An electric drone's pusher motor has to be held on the end of a foam tail, about 64 mm across, without heating it. Take the motor's mounting face on the thrust axis as datum. The foam ends 6 mm forward of it and has a 53.2 mm bore, 49 mm deep, flattened 23.6 mm below the axis. The motor's 42 mm bell turns in that bore, reaching 46 mm forward. Its phase wires leave the motor's base by a boss 12 mm wide, which reaches 28.5 mm below the axis and lies 1 to 8 mm forward of the datum. From there they run forward 26.5 mm below the axis, in a way 18 mm wide. A metal mounting cross is screwed on by four M3 screws on a 54 mm circle, at 45° to the vertical, and cooling air leaves between its arms. A 70 mm ring spins 4.5 mm behind the datum. Thrust is 22 N and peak torque 0.6 N m. The yearly need is 300.

Flange, heat shield and bonding surface want to be one piece, with thin walls and a shape that follows the tail. Sintered PA12 makes that without a tool, which suits 300 a year.

The 6 mm flange fills the space between foam and mounting face. It is 71.6 mm across, to match the 70 mm ring behind it. Four lugs take heat-set M3 inserts; peak torque puts only 0.6/(4 × 0.027) = 5.6 N on each. Between the lugs the flange is open for air.

A liner with a 1 mm wall runs 45 mm into the bore. It clears the bell by 4.5 mm all round and by 1.5 mm at its flat, where it keeps the phase wires off the turning bell. A notch through the flange and the first 3 mm of the liner makes room for the boss that the wires leave by.

A tongue about 1.8 mm thick runs forward along the spine and adds bonded area. It has an oval window.

The part in build123d (millimetres):

```python
"""Tail collar, on the axes of the whole flying wing: x to the right, y forward, z up. The motor's mounting face, the brief's datum, is at (0, -203, 109)."""

import math
from bisect import bisect
from functools import cache
from itertools import accumulate
from build123d import *

CHORD_Z = 130  # chord plane, and the parting of the wing moulds
SEAM_X = 145  # where a panel meets the body
ROOT_LE, ROOT_TE = 190, -104
UP, DOWN = 0.046, 0.049  # section above and below the chord plane, of the chord
TE_LAND = 3  # thinnest edge that foam beads fill
TAIL_Y = -197
THRUST_Z = 109
NOSE_Z = 88
PLAN = ((-6, 369, -290, 98, 165, 0.5), (6, 369, -290, 98, 165, 0.5), (19, 367, -256, 98, 175, 0.5), (31, 362, -196, 108, 180, 0.55), (42, 352, -150, 122, 185, 0.68),
        (52, 333, -128, 135, 185, 0.78), (59, 298, -117, 130, 185, 0.82), (66, 244, -111, 112, 185, 0.86), (77, 216, -105, 100, 190, 0.92), (96, 207, -102, 95, 200, 1),
        (120, 201, -99, 92, 210, 1), (SEAM_X, ROOT_LE, ROOT_TE, 88, 206, 1), (195, 168, -114, 84, 198, 1))
PROFILE = ((-300, 143, 75, 60), (-200, 143, 75, 60), (-120, 142, 70, 56), (-40, 142, 66, 54), (20, 147, 55, 57), (90, 150, 34, 60), (160, 145, 35, 60), (240, 135, 36, 64),
           (320, 135, 37, 70), (380, 135, 37, 70))
SPINE = 44  # half width of the back's hump
NOSE_DROP = ((150, 0), (190, 0), (236, 19), (300, CHORD_Z - NOSE_Z), (335, CHORD_Z - NOSE_Z), (400, CHORD_Z - NOSE_Z))
TAIL_DROP = ((-300, CHORD_Z - THRUST_Z), (-190, CHORD_Z - THRUST_Z), (-140, 34), (-100, 24), (-55, 0), (-25, 0))
TAIL_FADE = ((0, 1), (55, 1), (120, 0), (140, 0))
LEAD_R, LEAD_WAY = 26.5, (18, 5.7)  # the phase wires pass this far under the motor's axis, in a way that takes their three plugs side by side
LINER_D, LINER_T, LINER_L, LINER_FLAT = 53, 1, 45, 23.5  # the collar's liner keeps the motor's heat off the foam, and the phase wires off the bell
COLLAR_T = 6
MOTOR_Y = TAIL_Y - COLLAR_T
COLLAR_SCALE, TONGUE_Y = 1.055, -125
TONGUE_FLANK = ((-187, THRUST_Z + 4), (-184, 118), (-178, 125.5), (-170, 132), (-160, 136), (-145, 137))  # (y, z): its edge is cut from the side where the tail is steep, so that it ends blunt
LEAD_BOSS = (12, 7)  # where the phase wires leave the motor's base
FIREWALL_PCD = 54
RING_D = 70
HIGH = (Align.CENTER, Align.CENTER, Align.MAX)


def cos(degrees):
    return math.cos(math.radians(degrees))


def sin(degrees):
    return math.sin(math.radians(degrees))


@cache
def faired(rows):
    """The rows with their corners rounded off, as a batten lies."""
    for _ in range(4):
        rows = (rows[0], *(tuple(p + (q - p) * t for p, q in zip(a, b)) for a, b in zip(rows, rows[1:]) for t in (0.25, 0.75)), rows[-1])
    return rows


def along(table, v):
    rows = faired(table)
    k = min(max(bisect(rows, (v,)), 1), len(rows) - 1)
    a, b = rows[k - 1], rows[k]
    t = min(max((v - a[0]) / (b[0] - a[0]), 0), 1)
    return [p + (q - p) * t for p, q in zip(a[1:], b[1:])]


def parting_z(x, y):
    return CHORD_Z - along(NOSE_DROP, y)[0] - along(TAIL_DROP, y)[0] * along(TAIL_FADE, abs(x))[0]


def swell(y, side, front, back, nose, run, blunt, depth):
    """A section's height over (side 1) or under (-1) its middle line: a round nose, and a run-out with a little reflex."""
    a, b = max(1 - (front - y) / (nose * (1 - 0.12 * side)), 0), max(1 - (y - back) / run, 0)
    full = math.sqrt(max(1 - a * a, 0)) * max(1 - b ** (2.6 - 1.1 * blunt - 0.1 * side), 0) ** blunt
    return depth * full + side * TE_LAND / 2 * (front - y) / (front - back)


def body_z(x, y, side):
    crown, keel, belly = along(PROFILE, y)
    mid, chord = parting_z(x, y), ROOT_LE - ROOT_TE
    if side > 0:
        wing = CHORD_Z + UP * chord - along(NOSE_DROP, y)[0] / 2.2
        full = wing + (crown - wing) * math.exp(-((x / SPINE) ** 2))
    else:
        wing = mid - DOWN * chord
        full = wing + (keel - wing) * math.exp(-((x / belly) ** 4))
    return mid + swell(y, side, *along(PLAN, abs(x)), full - mid)


def section_points(x, front, back, height, count=24):
    """From the trailing edge along the underside, round the nose and back over the top."""
    turn = 170 / count
    ys = [(k, front + (back - front) * (1 - cos(k * turn)) / (1 - cos(170))) for k in range(-count, count + 1)]
    return [Vector(x, y, height(x, y, 1 if k > 0 else -1)) for k, y in ys]


def section(points):
    return Wire([Edge.make_spline(points, parameters=list(range(len(points)))), Edge.make_line(points[-1], points[0])])


def at(origin, z_dir=(0, 0, 1), x_dir=None):
    return Location(Plane(origin=origin, x_dir=x_dir, z_dir=z_dir))


MOTOR = at((0, MOTOR_Y, THRUST_Z), (0, -1, 0), (1, 0, 0))
FIREWALL_HOLES = [(FIREWALL_PCD / 2 * cos(a), FIREWALL_PCD / 2 * sin(a)) for a in (45, 135, 225, 315)]


def block(x0, x1, y0, y1, z0, z1):
    return Solid.make_box(x1 - x0, y1 - y0, z1 - z0, Plane((x0, y0, z0)))


@cache
def body_form():
    """The blended centre body: sections along the span, closer together where the outline turns fast."""
    xs = [k / 4 for k in range(4 * 170 + 1)]
    run = [0, *accumulate(math.hypot(b - a, sum(abs(p - q) for p, q in zip(along(PLAN, a)[:2], along(PLAN, b)[:2])) / 3) for a, b in zip(xs, xs[1:]))]
    half = [xs[min(bisect(run, run[-1] * k / 26), len(xs) - 1)] for k in range(1, 27)]
    return Solid.make_loft([section(section_points(x, *along(PLAN, abs(x))[:2], body_z)) for x in (*(-x for x in half[::-1]), 0, *half)])


@cache
def make_tail_collar():
    """A cap over the end of the tail, with a tongue that runs forward on the spine, a flange for the firewall (the metal mounting cross), and a liner bonded in the tail round the motor."""
    tail = body_form() & block(-60, 60, MOTOR_Y - 20, TONGUE_Y + 15, 50, 160)
    shell = tail.scale(COLLAR_SCALE, about=(0, TAIL_Y, THRUST_Z))
    foam = body_form() & block(-70, 70, TAIL_Y, TONGUE_Y + 25, 40, 170)
    with BuildPart() as reach:
        with BuildSketch(Plane.XY.offset(THRUST_Z + 4)) as tongue:
            with BuildLine():
                Spline((39, TAIL_Y + 2), (29.5, TAIL_Y + 21), (19, TONGUE_Y - 24), (12, TONGUE_Y - 6), (0, TONGUE_Y), tangents=((-0.3, 1), (-1, 0)))
                mirror(about=Plane.YZ)
                Line((-39, TAIL_Y + 2), (39, TAIL_Y + 2))
            make_face()
            with Locations((0, TONGUE_Y - 24)):
                Ellipse(11, 19, mode=Mode.SUBTRACT)
        extrude(amount=45, dir=(0, 0, 1))
        with BuildSketch(Plane.YZ):
            with BuildLine():
                Spline(*TONGUE_FLANK)
                Polyline(TONGUE_FLANK[-1], (TONGUE_FLANK[-1][0], THRUST_Z), (TONGUE_FLANK[0][0], THRUST_Z), TONGUE_FLANK[0])
            make_face()
        extrude(amount=RING_D, both=True, mode=Mode.SUBTRACT)
        with Locations((0, TAIL_Y + 0.5, THRUST_Z)):
            Box(90, 5, 90)
    with BuildPart() as collar:
        add(shell)
        add(reach.part, mode=Mode.INTERSECT)
        with Locations(MOTOR):
            Cylinder(RING_D / 2 + 0.8, COLLAR_T, align=HIGH)
        add(foam, mode=Mode.SUBTRACT)
        with BuildSketch(Plane(MOTOR).offset(-COLLAR_T)) as liner:
            Circle(LINER_D / 2)
            split(bisect_by=Plane.XZ.offset(LINER_FLAT), keep=Keep.BOTTOM)
        extrude(amount=-LINER_L)
        with BuildSketch(Plane(MOTOR).offset(-COLLAR_T)):
            add(liner.sketch_local)
            offset(amount=-LINER_T)
        extrude(amount=-LINER_L, mode=Mode.SUBTRACT)
        with BuildSketch(Plane(MOTOR)):
            Circle(LINER_D / 2 - LINER_T)
            with Locations(*FIREWALL_HOLES):
                Circle(4.2, mode=Mode.SUBTRACT)
        extrude(amount=-COLLAR_T, mode=Mode.SUBTRACT)
        with Locations(MOTOR):
            with Locations((0, 2 - LEAD_R, 0)):
                Box(LEAD_WAY[0], 10, LEAD_BOSS[1] + 2, align=HIGH, mode=Mode.SUBTRACT)  # way for the phase wires
            with Locations(*FIREWALL_HOLES):
                Hole(2, COLLAR_T)  # for M3 heat-set inserts
    return collar.part


result = make_tail_collar()
```
